The handle of a trigger-worked gripper is split along its centre plane, and this is the right half, 800 a year, for indoor use; x is measured from that plane, y rearward from the finger pivots, z up from the foot. It hangs under a housing at z 82 by M2.5 screws at (14, 42.6) and (14, 62), joins the left half with 2.2 mm screws at y 17.2, z 13 and y 60, z 71.5, and holds a battery 22 mm across and 72 long that enters from below, its foot centred at y 37.5, z 3.7 and its top leaning 6 degrees rearward. A 2.4 mm cap closes the foot with an M3 screw at y 17.2 and a T-shaped key, up to 15 mm wide, through the rear wall; the trigger comes back to y 29 at z 52 and, 20 mm wide, to y 39 above z 78; a hard squeeze is 250 N, and the handle may be 32 mm wide up to z 60. The battery's socket, 9.9 mm wide, 4.8 deep and 7 high, is glued to the left half in front of the pack, on the centre plane, with its foot at y 23.6, z 13.7; from it a 1.2 mm lead climbs past the pack in this half and enters the housing at (14.2, 52.4).

A half shell opens toward the centre plane, so a mould that parts sideways can form the battery's room, ribs and screw posts together. I use PC-ABS with a 1.5 mm wall.

The handle follows the battery closely: it is 27 to 28 mm wide where it is held, and its front wall stays just behind the trigger's furthest position, with a notch at the top for the trigger's head. A lengthwise guide rib, 1.1 mm thick, stands 0.3 mm off the pack's front along its lowest 22 mm and flares at the foot to lead it in; above that the shell guides the pack, 0.8 mm off at each side where it is narrowest. A deck above the pack parts it from the trigger.

The toe is filled to form a pocket for the cap's M3 nut, so the cap can be opened often without wearing a thread in plastic. A notch in the rear wall takes half of the cap's key and holds the heel without a second screw. The housing's screws enter metal inserts in two bosses at the top; the bores for these run across the mould's opening, so the mould needs a slide there. The two cross screws have their heads sunk in this half. Faces where the mould halves shut on each other lean by 3 degrees.

CAD program (FreeCAD, mm):

```python
"""Right grip."""

import math
import FreeCAD as App
import Part
from FreeCAD import Vector

BODY_Z = 82
DRAFT, SHUT_OFF = 0.6, 3  # a face on which the halves of a mould shut leans by SHUT_OFF
KNEE_Z = 78.3
LEG_X = 7.4
LEG_W = 5
LEG_PLAY = 0.4
GRIP_ROWS = [(0, 10.5, 50.4, 13.9), (8, 11, 51.2, 13.9), (16, 13.8, 52, 13.8), (24, 20.6, 52.8, 13.6), (32, 26.6, 53.6, 13.4), (40, 28.4, 54.4, 13.3), (50, 29.5, 55.5, 13.3),
             (60, 30.5, 57.4, 14), (68, 31.4, 62, 15.8), (76, 32.2, 70.5, 18.6), (84, 33, 74.5, 20)]
GRIP_WALL, GRIP_FULLNESS, CAP_T = 1.5, 2.6, 2.4
GRIP_SCREWS, GRIP_BOLTS = [(17.2, 13), (60, 71.5)], [(14, 42.6), (14, 62)]
CAP_SCREW_Y, CAP_NUT_Z = 17.2, 4.6
CAP_KEY_W, CAP_KEY_Z, CAP_KEY_R, CAP_KEY_PLAY = (8, 15), (9, 14), 1, 0.2  # the cap's heel hangs by a T in the grip's rear wall
BATTERY_AT, BATTERY_RAKE, BATTERY_D, BATTERY_L, BATTERY_PLAY = (37.5, 3.7), 6, 22, 72, 0.3  # 21700 pack; its keyed plug is on a lead of 90 from the upper end, and goes in before the pack
GUIDE_X, GUIDE_Y, GUIDE_TOP, GUIDE_RAMP, RIB_T, DECK_END = 6.2, -9.5, 22, 8, 1.1, 4  # guide ribs and deck, from the pack's foot
BATTERY_SOCKET = (9.9, 4.8, 7)
BATTERY_SOCKET_Z = 8.5
CLEAR = {2: 2.2, 2.5: 2.9, 3: 3.4}
INSERT_D, INSERT_L, PILOT_D = 3.5, 4, 1.8
X_DIR, Z_DIR = Vector(1, 0, 0), Vector(0, 0, 1)


def sin(degrees):
    return math.sin(math.radians(degrees))


def cos(degrees):
    return math.cos(math.radians(degrees))


def tan(degrees):
    return math.tan(math.radians(degrees))


BATTERY = App.Placement(Vector(0, *BATTERY_AT), App.Rotation(X_DIR, -BATTERY_RAKE))
BATTERY_FRONT = -BATTERY_D / 2 - BATTERY_PLAY - 0.1


def half_space(point, normal):
    """A large block on the side of a plane to which its normal points."""
    block = Part.makeBox(200, 200, 200, Vector(-100, -100, 0))
    block.Placement = App.Placement(point, App.Rotation(Z_DIR, normal))
    return block


def span(ys, zs, x, length, taper, back=0):
    """A tapered block along x, between two y and two z at x; it may also reach back from there."""
    near, far = -back * tan(taper), length * tan(taper)
    block = Part.makeWedge(zs[0] + near, x - back, ys[0] + near, ys[0] + far, zs[0] + far,
                           zs[1] - near, x + length, ys[1] - near, ys[1] - far, zs[1] - far)
    block.Placement = App.Placement(Vector(), App.Rotation(Vector(1, 1, 1), 240))  # y, z, x of the wedge become x, y, z
    return block


def spline(points, first, last):
    """A cubic through the points at parameters 0, 1, 2..., with the given derivatives at its ends."""
    n = len(points)
    poles = [points[0], points[0] + first * (1 / 3)] + points[1:-1] + [points[-1] - last * (1 / 3), points[-1]]
    for _ in range(50):  # relaxation, which converges fast
        for i in range(2, n):
            a, c = 3 if i == 2 else 2, 3 if i == n - 1 else 2
            poles[i] = (points[i - 1] * 12 - poles[i - 1] * a - poles[i + 1] * c) * (1 / (12 - a - c))
    curve = Part.BSplineCurve()
    curve.buildFromPolesMultsKnots(poles, [4] + [1] * (n - 2) + [4], [float(i) for i in range(n)], False, 3)
    return curve.toShape()


def grip_section(z, front, rear, half, start=0.0):
    """Half a section of the grip, leaning in from the centre plane by its draft."""
    points, lean = [], tan(2)
    for angle in range(0, 181, 15):
        reach = (abs(cos(angle)) ** GRIP_FULLNESS + abs(sin(angle)) ** GRIP_FULLNESS) ** (-1 / GRIP_FULLNESS)
        x = (half - start) * reach * sin(angle) * (0 < angle < 180)
        points.append(Vector(start + x, (front + rear) / 2 + ((rear - front) / 2 - lean * x) * reach * cos(angle), z))
    step = half * math.pi / 12
    edge = spline(points, Vector(step, -lean * step, 0), Vector(-step, -lean * step, 0))
    return Part.Wire([edge, Part.makeLine(points[-1], points[0])])


def grip_body(inset):
    """The right half; with an inset, its hollow, which reaches past the centre plane."""
    sections = []
    for k, (z, front, rear, half) in enumerate(GRIP_ROWS):
        below, above = GRIP_ROWS[max(k - 1, 0)], GRIP_ROWS[min(k + 1, len(GRIP_ROWS) - 1)]
        thick = [inset * math.hypot(1, (above[i] - below[i]) / (above[0] - below[0])) for i in (1, 2, 3)]
        sections.append(grip_section(z, front + thick[0], rear - thick[1], half - thick[2], -0.3 if inset else 0))
    return Part.makeLoft(sections, True, False, False, 8)


def cap_key(play=0.0):
    """The right half of the T, stem and head, reaching through the grip's rear wall."""
    heel, (neck, top) = GRIP_ROWS[0][2], CAP_KEY_Z
    stem, head = [span((heel - 8, heel + 4), (foot - play, top + play), -1, width / 2 + play + 1, SHUT_OFF)
                  for width, foot in zip(CAP_KEY_W, (0, neck))]
    key = stem.fuse(head).removeSplitter()
    edges = [e for e in key.Edges if e.BoundBox.YLength > GRIP_WALL and e.CenterOfMass.x > 0 and e.CenterOfMass.z > CAP_T]
    return key.makeFillet(CAP_KEY_R, edges)


def grip_gates():
    """Notches for the trigger's head, above the deck, and for the cap's key."""
    head = LEG_X + LEG_W / 2 + LEG_PLAY
    return [span((25, 42), (KNEE_Z - 0.9, BODY_Z + 3), -1, head + 1, SHUT_OFF), cap_key(CAP_KEY_PLAY)]


def grip_screw_holes(side):
    """Recesses for the heads in the right half, pilot holes in the left."""
    holes = []
    for y, z in GRIP_SCREWS:
        if side > 0:
            holes.append(Part.makeCylinder(1.25, 3, Vector(-1, y, z), X_DIR))
            holes.append(Part.makeCone(2.3, 2.55, 20, Vector(2, y, z), X_DIR))
        else:
            holes.append(Part.makeCone(PILOT_D / 2, PILOT_D / 2 - 0.1, 8.5, Vector(0, y, z), X_DIR))
    return holes


def nut_boss():
    """Fills the toe of the grip; the opening for the battery begins at its rear face."""
    boss = span((8, CAP_SCREW_Y + 8), (-1, CAP_NUT_Z + 4), 0, 21, -DRAFT, back=1)
    return boss.common(half_space(Vector(0, CAP_SCREW_Y + 4, 0), Vector(sin(SHUT_OFF), -cos(SHUT_OFF), 0)))


side = 1

# the fittings reach past the centre plane, as the hollow does
parts = [nut_boss()]
for (y, z), turn in zip(GRIP_SCREWS, (60, 225)):  # turned so that the seam lies within the grip's wall
    radius = 3.4 if side > 0 else 2.6
    post = Part.makeCone(radius - tan(DRAFT), radius + 21 * tan(DRAFT), 22, Vector(-1, y, z), X_DIR)
    parts.append(post.rotated(Vector(0, y, z), X_DIR, turn))
for rib in (
    span((BATTERY_FRONT - RIB_T, BATTERY_FRONT), (BATTERY_SOCKET_Z, BATTERY_SOCKET_Z + BATTERY_SOCKET[2]), 0, 21, -DRAFT, back=1),
    span((-15, DECK_END), (BATTERY_L + 0.15, BATTERY_L + 0.15 + RIB_T), 0, 21, -DRAFT, back=1),
    span((GUIDE_Y - RIB_T / 2, GUIDE_Y + RIB_T / 2), (-1, GUIDE_TOP), GUIDE_X, 10, -DRAFT),
):
    parts.append(rib.transformed(BATTERY.toMatrix()))
for x, y in GRIP_BOLTS:
    parts.append(span((y - 3.2, y + 3.2), (BODY_Z - INSERT_L - 2.2, BODY_Z + 1), x - 3.3, 11, -1))
fittings = parts[0].multiFuse(parts[1:]).removeSplitter()

# the pack's way, and a ramp that leads into it
bore = BATTERY_D / 2 + BATTERY_PLAY
way = Part.makeCylinder(bore, BATTERY_L)
ramp = Part.makeCone(bore + (GUIDE_RAMP + 3) * tan(20), bore, GUIDE_RAMP + 3, Vector(0, 0, -3))
for tool in (way, ramp):
    tool = tool.rotated(Vector(), Z_DIR, 180)  # seam at -x
    fittings = fittings.cut(tool.transformed(BATTERY.toMatrix()))

half = grip_body(0)
half = half.common(half_space(Vector(0, 0, BODY_Z), Vector(0, 0, -1)))
half = half.common(half_space(Vector(0, 0, CAP_T), Vector(-sin(DRAFT), 0, cos(DRAFT))))
half = half.cut(grip_body(GRIP_WALL).cut(fittings))

cuts = grip_gates() + grip_screw_holes(side)
# the cap nut's pocket, and coring behind it
pocket, coring = [span((CAP_SCREW_Y - width, CAP_SCREW_Y + width), (CAP_NUT_Z - 0.05, CAP_NUT_Z + 2.6), 0, depth, DRAFT, back=1)
                  for width, depth in ((2.85, 3.3), (1.8, 7.5))]
cuts.append(pocket.fuse(coring).removeSplitter())
cap_hole = Part.makeCylinder(CLEAR[3] / 2, CAP_NUT_Z + 4.4, Vector(0, CAP_SCREW_Y, 0))
cuts.append(cap_hole.rotated(Vector(0, CAP_SCREW_Y, 0), Z_DIR, 180))  # seam at -x
for x, y in GRIP_BOLTS:
    cuts.append(Part.makeCylinder(INSERT_D / 2, INSERT_L + 0.9, Vector(x, y, BODY_Z - INSERT_L - 0.9)))
for tool in cuts:
    half = half.cut(tool)

result = half
Part.show(result)
```
